Job: keep the copper off the front end of a small stator core, and give the wire a smooth turn over all six teeth while a needle in the bore winds it tightly.

Datum: the core's front face and the motor axis.
- Core: 13.98 square, bore 8.3, six teeth 1.3 wide at 60°, the first on the horizontal. Slots reach a 12.9 circle.
- Film 0.06 thick lines the slots. Along the teeth's flanks it stands 0.3 out of the face and laps onto your part; on the 12.9 circle it ends at the face, and your part covers its end.
- Corner holes of 1.8 at 5.515 by 5.515 from the axis. Seen from the front, M1.6 screws pass through the upper right and lower left ones; the other pair is free for you.
- Outside the 12.9 circle, a metal spigot ends 1.0 in front of the face. The bore around everything is 14.0 square.
- Coils reach inward from the 12.5 square of the winding space, and their end turns have 2.6 in front of the face.

The winding may reach 130 °C and is potted in epoxy afterwards. 4,000 pieces a year.

I make one ring with six fingers, since six loose caps would shift under the needle. PPS with 40 % glass stays stiff at 130 °C, flows into thin sections and is moulded in one shot.

The ring is 13.9 square and 0.9 thick, which leaves 0.1 to the metal spigot. Its window is a 12.78 circle cut by a 12.5 square, so the coils get the whole winding space.

Each finger lies on a tooth and is exactly as wide, 1.3. Its top is a half round of 0.65 radius on a straight foot of 0.15, 0.8 high in all, so the wire never bends over a corner. The fingers start 0.02 outside the bore, clear of needle and rotor.

Two pegs on the free diagonal plug into the core. They are 1 mm long and taper from 1.7 to 1.5, so they enter the 1.8 holes easily. The other diagonal has 1.8 holes for the screws.

The part in build123d (millimetres):

```python
"""Tooth insulator, seen from the front: Z = 0 is the core's front face, and Z runs forward, away from the core."""

import math
from build123d import *

EDGE = 0.2
FREE_D = 1.8  # clearance for M1.6
SPIGOT_R = 0.6
TIE_PCD = 15.6
TEETH = 6
BORE_D = 8.3
YOKE_D = 12.9
TOOTH_W = 1.3
BOND = 0.02
TAPE_T = 0.06  # film that lines the slots
INSULATOR_W, INSULATOR_T, INSULATOR_WINDOW = 13.9, 0.9, 12.5
FINGER_T = 0.8
FINGER_RISE = FINGER_T - TOOTH_W / 2  # straight, under its half round
PEG_D, PEG_L = 1.7, 1  # in the stack's two free corner holes
POTTING_D = YOKE_D - 2 * TAPE_T
COIL_FROM = BORE_D / 2 + BOND
HIGH = (Align.CENTER, Align.CENTER, Align.MAX)


def diagonal(offset, way):
    """Two opposite corners: way 1 is upper right and lower left, where the screws pass, -1 the free pair."""
    return [(way * offset, offset), (-way * offset, -offset)]


TIE_XY = TIE_PCD / 2 / math.sqrt(2)


def insulator_window():
    with BuildSketch(mode=Mode.PRIVATE) as window:
        Circle(POTTING_D / 2)
        Rectangle(INSULATOR_WINDOW, INSULATOR_WINDOW, mode=Mode.INTERSECT)
    return window.sketch


def end_insulator(way):
    """Lies on an end of the stack: a ring on the yoke, a half-round finger on each tooth, and two pegs below on the diagonal way"""
    with BuildPart(mode=Mode.PRIVATE) as insulator:
        with BuildSketch():
            RectangleRounded(INSULATOR_W, INSULATOR_W, SPIGOT_R)
            add(insulator_window(), mode=Mode.SUBTRACT)
            with Locations(*diagonal(TIE_XY, -way)):
                Circle(FREE_D / 2, mode=Mode.SUBTRACT)
        extrude(amount=INSULATOR_T)
        for k in range(TEETH):
            with BuildSketch(Plane.YZ.rotated((0, 0, k * 360 / TEETH)).offset(COIL_FROM)):
                SlotCenterToCenter(2 * FINGER_RISE, TOOTH_W, rotation=90)
                split(bisect_by=Plane.XZ, keep=Keep.BOTTOM)
            extrude(amount=YOKE_D / 2 + EDGE - COIL_FROM)
        with Locations(*diagonal(TIE_XY, way)):
            Cone((PEG_D - EDGE) / 2, PEG_D / 2, PEG_L, align=HIGH)
    return insulator.part


with BuildPart() as insulator:
    add(end_insulator(-1))

result = insulator.part
```
